A thumb releases the blades of a pocket cigar cutter by pushing this piece inward. Heights are from the housing's joint plane.

- It moves in a round hole, 9.2 mm at the housing's face (height 6.5 mm) and widening inward by 2 degrees a side.
- It is fixed for good to the middle of a flat steel bar that crosses the hole: 1.52 mm thick, between heights 3.1 and 5.0 mm, open to the back for assembly. The steel is hardened.
- The bar travels 2.2 mm inward. One blade is free after 1.0 mm, the other after 1.8 mm.
- A round thumb tip of 8 mm radius must free both blades before it lands on the hole's rim.
- A flat object pressed against the face must free neither.
- Push: 10 N in use, 100 N at worst.
- Painted or bare, it must never bind. 50,000 a year.

The two pressing cases fix the height. A thumb tip of 8 mm radius sinks about 1.45 mm into a 9.2 mm hole. With the button 0.7 mm proud, less 0.25 mm for the dish in its face, it travels 1.9 mm, just past the 1.8 mm needed. A flat object moves it 0.7 mm, short of the 1.0 mm that frees the first blade.

The button is a zinc die casting, 4.1 mm high and 8.9 mm across at the back. It tapers by 2 degrees a side, which is both the die's draft and room for paint; at the housing's face the gap is about 0.27 mm all round.

A slot 1.6 mm wide and 1.9 mm deep straddles the bar, so the thumb's push goes straight into steel. The bar is hard, so the soft zinc does the fastening: two ribs at the back, 3 mm long, are peened about half a millimetre over the bar from each side.

The ribs are cast upright, flush with the slot's walls, each 1.2 mm wide and 0.9 mm high. Peening spreads the same zinc to 1.8 mm wide and 0.6 mm high, which leaves the ribs only 0.4 mm apart. Cast like that, they would shut out the 1.52 mm bar and trap the die's core for the slot.

CAD program (CadQuery, mm):

```python
"""Button."""

import math

import cadquery as cq

core_draft = 2
shell_t = 6.5  # each half
button_d = 8.9
button_rim = 0.5
button_dish = 0.25
button_proud = 0.7
button_slot_w, stake_l, stake_w, stake_h = 1.6, 3, 1.2, 0.9  # the slot for the steel bar, and the two ribs as cast, before they are peened over it
pawl_limb = 1.9
pawl_top = 5


def button_body():
    """Its back lies on z = 0, level with the back of the steel bar, 3.1 mm above the housing's joint plane."""
    top, field_r = shell_t + button_proud - pawl_top + pawl_limb, button_d / 2 - button_rim
    top_r = button_d / 2 - top * math.tan(math.radians(core_draft))
    return (
        cq.Workplane("XZ")
        .polyline([
            (0, 0),
            (button_d / 2, 0),
            (top_r, top),
            (field_r, top),
            (field_r - button_dish, top - button_dish),
            (0, top - button_dish),
        ])
        .close()
        .revolve(360, (0, 0), (0, 1))
        .edges(">Z")
        .edges(cq.selectors.RadiusNthSelector(-1))
        .fillet(button_dish)
        .cut(cq.Workplane("XY").box(2 * button_d, button_slot_w, pawl_limb, centered=(True, True, False)))
    )


stakes = (
    cq.Workplane("XY", origin=(0, 0, -stake_h))
    .rarray(1, button_slot_w + stake_w, 1, 2)  # flush with the slot's walls
    .box(stake_l, stake_w, stake_h, centered=(True, True, False))
)

result = button_body().union(stakes)
```
